A bag gripper is hoisted up under a plate on belts. Two of these pins, 332 mm apart, must catch and centre it. Depths are from the plate's underside.

- The plate is 12 thick.
- Each pin enters a plastic bush in the gripper: bore 25.5, with a mouth that opens to 50 over the top 12 mm. Docked, the plain bore lies at 20 to 52.
- The gripper can arrive 20 off centre.
- The winch hangs down to 155. The gripper's beams, whose tops lie 2 below the bushes' tops, must be centred before they reach it.
- Docked, the gripper is turned with up to 1,308 N m.
- Fertilizer dust, often damp. 40 a year.

Two pins 332 apart share 1,308 N m as 3.9 kN each. At the middle of the bush, 36 below the plate, that bends a 25 mm pin with 142 N m, or 93 MPa. If the bush bears only at its far end it is 134 MPa, still under the 200 MPa or so at which stainless steel 304 yields.

The length comes from the winch. The straight part reaches 171 below the plate, so the bush is on it when the beams' tops are at 161, 6 mm before the winch.

Below that comes a cone 30 long that ends in a 5 mm tip. In a 50 mm mouth it finds its way from 22 off.

Ground stainless bar already has the size and finish that slide well in plastic, so it is only sawn to 210 and its point turned. 9 mm sit in the plate, and the last 3 are left for the weld.

The part in build123d (millimetres):

```python
"""Dock pin. Z points down: z = 0 is the end in the plate, 9 above the plate's underside."""

from functools import cache
from build123d import *

DOCK_PIN_D = 25
DOCK_PIN_L = 210
DOCK_TIP_D = 5
DOCK_TIP_L = 30


@cache
def make_dock_pin():
    return revolved((0, 0), (DOCK_PIN_D / 2, 0), (DOCK_PIN_D / 2, DOCK_PIN_L - DOCK_TIP_L), (DOCK_TIP_D / 2, DOCK_PIN_L), (0, DOCK_PIN_L))


def revolved(*profile):
    with BuildPart() as part:
        with BuildSketch(Plane.XZ):
            Polygon(*profile, align=None)
        revolve(axis=Axis.Z)
    return part.part


result = make_dock_pin()
```
